Two of these face each other in a sealed gripper and carry the customer's fingers, in coolant. One part number must serve both sides.

- Datum: gripper's centre on the jaw axis, closed; X outward. Each jaw moves 10 mm out.
- Guide: a hard 22 mm bore to X 45.9, then a lip seal to X 49.9. Jaws mustn't touch each other.
- Drive: a wedge, 12 mm wide, with a slide at 45 degrees running down and outward; head 12 x 2.9 mm, web 6 mm wide and 3.5 mm long, with 0.5 mm root radii. Its pulling face crosses the axis at X 9.
- Roll stop: a tongue from the back wall at X 20, 12 mm long, 4.985 mm thick, its tip 8.7 mm from the axis.
- Fingers: just outside X 50; two M5 screws 11 mm apart vertically, with 8 mm sleeves.
- Loads: 425 N grip and 100 N sideways, both 100 mm up; 750 N vertically.
- 1,200 a year.

The bore and lip seal call for a round, hard slide that resists rust: stainless 420, turned, milled, vacuum hardened and ground to 21.97 mm, which leaves 0.03 mm play.

The jaw reaches from X 0.4 to 51, so a pair stays 0.8 mm apart. Its inner end forks into two cheeks beside the wedge, which carry the guiding surface on to the middle and lengthen the support against tilting. The oblique T-slot has lips 3 mm thick. Sharp inside corners could start a crack in the hard jaw, at the roots of the lips that take the pull, so they have 0.2 mm radii; the wedge's head clears these, with 0.3 mm of room a side. The end tapers by 0.6 mm, so that the slot's upper edges stay off the bore. The lower ones don't: the slot breaks out underneath at full diameter, as far as X 24.2, and its edges there are drawn sharp. They must be rounded by 0.2 mm after grinding, or they can scrape the bore.

The tongue is always at the back, so I cut a keyway in both flanks, and the jaw can be turned round. The keyway's floor is 8.3 mm from the axis, with 2 mm of steel left to the slot; 0.5 mm root radii keep hard corners from cracking. It ends at X 34.5, which is 1.4 mm short of the seal when open. The edges of both keyways slide on the bore and are drawn sharp too: they must also be rounded by 0.2 mm after grinding.

A shallow groove at X 27 stores grease.

The model, in CadQuery:

```python
"""Jaw. A round jaw whose inner end forks round the wedge."""

import cadquery as cq
from math import cos, radians, sin, tan

PITCH = {3: 0.5, 4: 0.7, 5: 0.8, 6: 1.0}
TAP_DRILL = {d: round(d - pitch, 1) for d, pitch in PITCH.items()}
LEAD_IN = 0.3  # 45 degree chamfer where two pieces are put together
SEAL_LEAD, SEAL_ANGLE = 0.5, 30  # radial size and angle of a chamfer that a seal passes
SEAL_LEAD_H = SEAL_LEAD / tan(radians(SEAL_ANGLE))
DRILL_POINT = 140
ROOT_R = 0.5  # root radius of the keyways, and of the wedge's web
GUIDE_D = 22
KEY_X = 20
KEY_D = 12
KEYWAY_W = 5
KEYWAY_FLOOR = 8.3
SLOPE = 45
HOOK_X = 9  # where the pulling face crosses the axis of a closed jaw
WEDGE_W = 12
WEB_W = 6
SLIDE_T = 3
JAW_PLAY = 0.03  # finished: the jaw is ground and has no coat
JAW_D = GUIDE_D - JAW_PLAY
JAW_TIP = 51
JAW_INNER = 0.4  # at work the jaws never meet
NOSE_X, NOSE_DROP = 5, 0.6  # the inner end tapers, so that the T-slot's upper edges stay clear of the bore
FORK_PLAY = 0.6
FORK_W, NECK_W, LIP_T = WEDGE_W + FORK_PLAY, WEB_W + 2 * ROOT_R + FORK_PLAY, 3  # the oblique T-slot
SLOT_R = 0.2  # its inside corners; less than the room beside the wedge's head
KEYWAY_END, KEYWAY_RUN_OUT = KEY_X + KEY_D / 2 + 0.5, 8  # open at the inner end, with a run-out for the wheel
GREASE_X, GREASE_R, GREASE_DEPTH = 27, 1.5, 0.3  # over 7 inside the bore's mouth when open
FINGER_M, FINGER_Z, FINGER_THREAD, FINGER_DRILLED = 5, 5.5, 12, 14.5
FINGER_SEAT_D, FINGER_SEAT = 8, 2.5  # ground H7, for the centring sleeves that come with the fingers
SIDES = (-1, 1)


def slope_plane():
    """The pulling face of the hook: x runs down the slope, z points into the jaw."""
    s = radians(SLOPE)
    return cq.Plane(origin=(HOOK_X, 0, 0), xDir=(cos(s), 0, -sin(s)), normal=(sin(s), 0, cos(s)))


r, reach = JAW_D / 2, 2 * GUIDE_D
jaw = (
    cq.Workplane("XY")
    .polyline([(JAW_INNER, 0), (JAW_TIP, 0), (JAW_TIP, r - SEAL_LEAD), (JAW_TIP - SEAL_LEAD_H, r),
               (NOSE_X, r), (JAW_INNER, r - NOSE_DROP)])
    .close()
    .revolve(360, (0, 0, 0), (1, 0, 0))
)
grease_groove = (
    cq.Workplane("XY")
    .moveTo(GREASE_X, r + GREASE_R - GREASE_DEPTH)
    .circle(GREASE_R)
    .revolve(360, (0, 0, 0), (1, 0, 0))
)
jaw = jaw.cut(grease_groove)

# The T-slot's section, drawn across the slope: room for the wedge's head, its web and its body
hook = slope_plane()
half = [(SLIDE_T, FORK_W / 2), (0, FORK_W / 2), (0, NECK_W / 2),
        (-LIP_T, NECK_W / 2), (-LIP_T, FORK_W / 2), (-LIP_T - GUIDE_D, FORK_W / 2)]
outline = half + [(x, -y) for x, y in reversed(half)]
section = cq.Sketch().polygon(outline + outline[:1]).vertices("<Y or >Y").fillet(SLOT_R)
t_slot = (
    cq.Workplane(cq.Plane(origin=hook.origin, xDir=hook.zDir, normal=hook.xDir))
    .placeSketch(section)
    .extrude(reach / 2, both=True)
)
jaw = jaw.cut(t_slot)

# A keyway with round roots in each flank, so that one jaw serves left and right
keyway = (
    cq.Workplane("XZ", origin=(0, -KEYWAY_FLOOR, 0))
    .slot2D(2 * (KEYWAY_END + KEYWAY_RUN_OUT), KEYWAY_W)
    .extrude(r)
    .faces(">Y").edges().fillet(ROOT_R)
)
jaw = jaw.cut(keyway).cut(keyway.mirror("XZ"))

# Finger threads and centring recesses
drill_r = TAP_DRILL[FINGER_M] / 2
finger_hole = (
    cq.Workplane("XY", origin=(JAW_TIP, 0, 0))
    .polyline([
        (0, 0),
        (0, FINGER_SEAT_D / 2 + LEAD_IN),
        (-LEAD_IN, FINGER_SEAT_D / 2),
        (-FINGER_SEAT, FINGER_SEAT_D / 2),
        (-FINGER_SEAT, FINGER_M / 2),
        (-FINGER_THREAD, FINGER_M / 2),
        (-FINGER_THREAD, drill_r),
        (-FINGER_DRILLED, drill_r),
        (-FINGER_DRILLED - drill_r / tan(radians(DRILL_POINT / 2)), 0),
    ])
    .close()
    .revolve(360, (0, 0, 0), (1, 0, 0))
)
for side in SIDES:
    jaw = jaw.cut(finger_hole.translate((0, 0, side * FINGER_Z)))

result = jaw
```
